Output hub and inner bearing track of a robot-joint gearbox. Depths run rearward from its front face.

- Rollers: 3 x 2.9 mm, crossed at 45° on a 62.4 mm circle, at depth 6; 400 N at worst. The outer ring is unsplit, 63 mm bore, so rollers enter through this part.
- A plug closes that entrance: 4.4 mm body, 5 mm head with a 90° cone, pushed outward from the bore. A 2 mm spring pin crosses it, 25.5 mm from the axis.
- A gear ring bolts on in front: 46 mm spigot, 2.5 mm long, with an O-ring standing 0.15 mm proud. Four M2 screws at quarter turns on a 52 mm circle reach 3.8 mm in; eight M3 host screws stand 15° either side of them.
- Seal lip: 59 mm track, at depth 0.85 to 1.1.
- A flexing tube inside sweeps 41.2 mm; its diaphragm lies at depth 10.7 and needs 1 mm.
- Torque 47 Nm. Yearly need: 6,000.

Roller contact at 400 N calls for hardened bearing steel. The ring is turned from 100Cr6 tube, drilled and tapped, hardened and ground.

It is 9.5 mm wide, which leaves the diaphragm 1.2 mm, and its 43 mm bore clears the tube's sweep. The 90° groove has a relief at its root. The M3 holes end beside it with 1.5 mm of steel between.

A leaning roller measures 4.0 mm across its bevelled corners, so the 4.4 mm radial hole passes it. The hole lies between two pairs of M3 holes, and its cone at the bore stops the plug's head. The pin's hole runs right through the ring, so that the pin can be driven out. With the plug pinned, the groove is ground through both.

The front has a 46 mm socket, 2.7 mm deep, so that the flange seats before the spigot bottoms. A 20° cone at its mouth, blended into the bore, eases in the O-ring. The 59 mm land, 2.5 mm wide, is ground for the lip.

The model, in CadQuery:

```python
"""Inner ring. Its rear face lies at z = 0 and its front face at z = 9.5. TRACK_Z and INNER_Z are heights over the gearbox's rear face."""

import math
import cadquery as cq

THICKNESS = 18.5
EDGE = 0.4
SMALL_EDGE = 0.25
LEAD_IN = 0.3
M2 = 2
M2_PITCH = 0.4
M3 = 3
M3_PITCH = 0.5
DRILL_POINT = 140
TRACK_D, TRACK_Z = 62.4, 8
RING_GAP = 0.6
ROLLER_D = 3
ROLLER_PRELOAD = 0.004
VEE = (ROLLER_D - ROLLER_PRELOAD) / math.sqrt(2)  # from the middle of the track to the apex of each groove
RELIEF_W, RELIEF_DEPTH = 0.8, 0.15  # grinding relief at each apex
SPLINE_D = 59  # output pilot, h6
FLANGE_T = 4.5
SPIGOT_D, SPIGOT_L = 46, 2.5
OUTPUT_CIRCLE_D = 52  # the host's eight M3 bolts, in pairs beside the four screws
SPLINE_SCREWS, PAIR_ANGLE = 4, 15
SCREW_ANGLES = [k * 360 / SPLINE_SCREWS for k in range(SPLINE_SCREWS)]
OUTPUT_ANGLES = [a + side * PAIR_ANGLE for a in SCREW_ANGLES for side in (-1, 1)]
INNER_Z = 4.5  # leaves the diaphragm room to warp
INNER_W = THICKNESS - FLANGE_T - INNER_Z
INNER_BORE_D = 43
INNER_D = TRACK_D - RING_GAP
LAND_D, LAND_W = SPLINE_D, 2.5  # the seal's track
SOCKET_DEPTH = SPIGOT_L + 0.2
SOCKET_LEAD, SOCKET_LEAD_ANGLE, SOCKET_BLEND_R = 0.25, 20, 0.4  # the ground cone that eases the spigot's O-ring in, ISO 3601-2
SOCKET_LEAD_L = SOCKET_LEAD / math.tan(math.radians(SOCKET_LEAD_ANGLE))
OUTPUT_THREAD, OUTPUT_DRILL = 5.2, 6.5
PLUG_D = 4.4
PLUG_ANGLE = 45
PLUG_SUNK = 0.1
PLUG_HEAD_D, PLUG_HEAD_T, PLUG_PROUD = 5, 0.3, 0.2  # the head stops in a 90 degree seat, which is also the hole's lead-in
PLUG_FROM_R = INNER_BORE_D / 2 - PLUG_PROUD
PLUG_L = INNER_D / 2 - PLUG_SUNK - PLUG_FROM_R
PLUG_SEAT_APEX = PLUG_HEAD_T + PLUG_HEAD_D / 2  # from the plug's inner end
PIN_D = 2
PIN_R = 25.5  # its hole goes through, so that it can be driven out, and is shut with sealant under the spline


def polar(r, degrees):
    return r * math.cos(math.radians(degrees)), r * math.sin(math.radians(degrees))


def turned(corners):
    """A half section, from (r, z) corners, revolved about z."""
    return cq.Workplane("XZ").polyline(corners).close().revolve(360, (0, 0, 0), (0, 1, 0))


def vee(at, way, relief=RELIEF_W):
    """The corners of a 90 degree roller groove with its relief, rising; way is 1 in the outer ring and -1 in the inner."""
    mouth, root = (TRACK_D + way * RING_GAP) / 2, TRACK_D / 2 + way * (VEE - relief / 2)
    floor, half = TRACK_D / 2 + way * (VEE + RELIEF_DEPTH), VEE - RING_GAP / 2
    lower = [(mouth, -half), (root, -relief / 2), (floor, -relief / 2)]
    return [(r, at + z) for r, z in lower] + [(r, at - z) for r, z in reversed(lower)]


def plug_seat(start):
    """The corners (r, z) of the loading hole, along the plug from its inner end: the seat's cone from start on, then the bore."""
    return [(PLUG_SEAT_APEX - start, start), (PLUG_D / 2, PLUG_SEAT_APEX - PLUG_D / 2), (PLUG_D / 2, PLUG_L + 1)]


def socket_wall():
    """The corners of the inner ring's socket for the spline: from the mouth down the lead-in and the bore, and over the floor."""
    socket, floor = SPIGOT_D / 2, INNER_W - SOCKET_DEPTH
    return [(socket + SOCKET_LEAD, INNER_W), (socket, INNER_W - SOCKET_LEAD_L), (socket, floor), (INNER_BORE_D / 2, floor)]


def drill_point(d):
    return d / 2 / math.tan(math.radians(DRILL_POINT / 2))


def blind_hole(d, pitch, thread, drill):
    """A blind tapped hole that goes down from z = 0."""
    core, point = (d - pitch) / 2, drill_point(d - pitch)
    return turned([(0, 0), (d / 2 + 0.1, 0), (d / 2, -0.1), (d / 2, -thread), (core, -thread), (core, -drill), (0, -drill - point)])


def on_output_circle(hole, angles):
    points = [polar(OUTPUT_CIRCLE_D / 2, a) for a in angles]
    return (
        cq.Workplane("XY", origin=(0, 0, INNER_W))
        .pushPoints(points)
        .eachpoint(lambda loc: hole.val().moved(loc), useLocalCoordinates=True)
    )


bore, land, outside = INNER_BORE_D / 2, LAND_D / 2, INNER_D / 2
track = TRACK_Z - INNER_Z
shoulder = INNER_W - LAND_W
bolt_hole = blind_hole(M3, M3_PITCH, OUTPUT_THREAD, OUTPUT_DRILL)
screw_hole = blind_hole(M2, M2_PITCH, OUTPUT_THREAD, OUTPUT_DRILL)
loading_hole = (
    turned([(0, -PLUG_PROUD), *plug_seat(-PLUG_PROUD), (0, PLUG_L + 1)])
    .rotate((0, 0, 0), (0, 1, 0), 90)
    .translate((PLUG_FROM_R, 0, track))
    .rotate((0, 0, 0), (0, 0, 1), PLUG_ANGLE)
)

ring = turned([
    (bore, EDGE), (bore + EDGE, 0),
    (outside - SMALL_EDGE, 0), (outside, SMALL_EDGE),
    *vee(track, -1),
    (outside, shoulder - SMALL_EDGE), (outside - SMALL_EDGE, shoulder),
    (land, shoulder),
    (land, INNER_W - EDGE), (land - EDGE, INNER_W),
    *socket_wall(),
])
# the blend between the socket's lead-in and its bore
ring = ring.edges(cq.selectors.NearestToPointSelector((0, 0, INNER_W - SOCKET_LEAD_L))).fillet(SOCKET_BLEND_R)
ring = (
    ring.cut(on_output_circle(bolt_hole, OUTPUT_ANGLES))
    .cut(on_output_circle(screw_hole, SCREW_ANGLES))
    .cut(loading_hole)
)
ring = (
    ring.faces("<Z")
    .workplane(origin=(*polar(PIN_R, PLUG_ANGLE), 0))
    .cskHole(PIN_D, PIN_D + 2 * LEAD_IN, 90)
)

result = ring
```
